Each leg of a folding hi-hat stand is a pair of strips, and this is the right-hand one. It turns on two 5 mm rivets 190 mm apart, at the hip and the knee. Between the pair lie a 5.3 mm lug at the hip and, at the knee, a stay with its washers, 5.4 mm in all, so the inner face there is 2.75 mm from the leg's mid-plane.

From the knee, the mouth of the rubber foot is 217 mm further along the hip–knee line and 25 mm below it. Its socket points 21 degrees below that line, is 49 mm deep and takes both strips together, face to face, in an opening 17.2 x 6.2 mm that stretches. The floor pushes up with 127 N, about 135 mm out from the knee, shared by the two. With three legs a stand, 24,000 are needed yearly.

A long flat link with two holes is a blanking job at 24,000 a year: mild steel S235, pierced and bent in the press, then polished and chromed.

The strip is 18 mm wide and 3.42 mm thick, standing on edge to the load. Half of 127 N at 135 mm is about 8.6 Nm at the knee. With the 5.2 mm hole taken out, the section modulus there is about 180 mm³, so the stress is 48 MPa, far below the steel's 235. The holes leave the rivets 0.2 mm of play to turn.

Seen from the side, the blank turns 6 degrees at the knee and 15 more at the ankle, which points the end into the foot. The pair is 6.84 mm thick there, 0.6 mm over the socket, so the rubber grips.

From hip to knee the strip is flat. Beyond the knee it bows 12 mm outwards, then comes in until its inner face lies on the mid-plane. The bends have 6 mm inside radii and begin about 14 mm past the knee hole's centre, clear of the hole.

CAD program (FreeCAD, mm):

```python
"""Right strip. From hip to knee its middle lies on z = 0, 4.46 mm out from the leg's mid-plane; z points outwards."""

import math

import FreeCAD as App
import Part
from FreeCAD import Vector

STRIP_T = 3.42
STRIP_W = 18
LEG_GAP = 5.5
PIVOT_HOLE = 5.2
THIGH, SHIN, TANG, KNEE_KINK, ANKLE_KINK = 190, 212, 56, 6, 15
JOGGLE, JOGGLE_R = [(16, 0), (42, 12), (168, 9), (204, -LEG_GAP / 2)], 6  # (from the knee, sideways)


def ray(length, angle):
    return Vector(length * math.cos(math.radians(angle)), length * math.sin(math.radians(angle)), 0)


def slot(a, b):
    """Thick block with round ends about a and b."""
    along = (b - a).normalize() * (STRIP_W / 2)
    across = Vector(-along.y, along.x, 0)
    wire = Part.Wire([
        Part.LineSegment(a - across, b - across).toShape(),
        Part.Arc(b - across, b + along, b + across).toShape(),
        Part.LineSegment(b + across, a + across).toShape(),
        Part.Arc(a + across, a - along, a - across).toShape(),
    ])
    wire.translate(Vector(0, 0, -2 * STRIP_W))
    return Part.Face(wire).extrude(Vector(0, 0, 4 * STRIP_W))


def strip_outline(side):
    """Side view from the knee hole, the shin along x, as a thick block."""
    hip, knee, ankle = ray(THIGH, 180 + side * KNEE_KINK), Vector(0, 0, 0), Vector(SHIN, 0, 0)
    toe = ankle + ray(TANG - STRIP_W / 2, -side * ANKLE_KINK)
    outline = slot(hip, knee).multiFuse([slot(knee, ankle), slot(ankle, toe)])
    return outline.removeSplitter(), hip


def strip_face(points, offset):
    """Edges of one face of the strip, offset sideways from the centre line, and their two end points."""
    runs = [(b - a).normalize() for a, b in zip(points, points[1:])]
    normals = [Vector(-run.z, 0, run.x) for run in runs]
    first = start = points[0] + normals[0] * offset
    edges = []
    for i, corner in enumerate(points[1:-1]):
        n1, n2 = normals[i], normals[i + 1]
        # Bend radius of the centre line, positive where it turns towards the normal
        radius = math.copysign(JOGGLE_R + STRIP_T / 2, n1.dot(runs[i + 1]))
        centre = corner + (n1 + n2) * (radius / (1 + n1.dot(n2)))
        middle = (n1 + n2).normalize()
        p1, p2, p3 = [centre - n * (radius - offset) for n in (n1, middle, n2)]
        edges += [Part.LineSegment(start, p1).toShape(), Part.Arc(p1, p2, p3).toShape()]
        start = p3
    last = points[-1] + normals[-1] * offset
    edges.append(Part.LineSegment(start, last).toShape())
    return edges, first, last


side = 1

outline, hip = strip_outline(side)

# The joggled centre line, running well past the outline block at both ends
line = [
    (-2 * THIGH, 0),
    *JOGGLE,
    (2 * SHIN, JOGGLE[-1][1]),
]
points = [Vector(x, 0, z) for x, z in line]

outer, outer_first, outer_last = strip_face(points, STRIP_T / 2)
inner, inner_first, inner_last = strip_face(points, -STRIP_T / 2)
profile = Part.Wire(
    outer
    + [Part.LineSegment(outer_last, inner_last).toShape()]
    + inner[::-1]
    + [Part.LineSegment(inner_first, outer_first).toShape()]
)
profile.translate(Vector(0, -4 * STRIP_W, 0))
strip = Part.Face(profile).extrude(Vector(0, 8 * STRIP_W, 0)).common(outline)

pivots = [
    Part.makeCylinder(PIVOT_HOLE / 2, STRIP_W, Vector(x, y, -STRIP_W / 2))
    for x, y in [(hip.x, hip.y), (0, 0)]
]

result = strip.cut(pivots).removeSplitter()
Part.show(result)
```
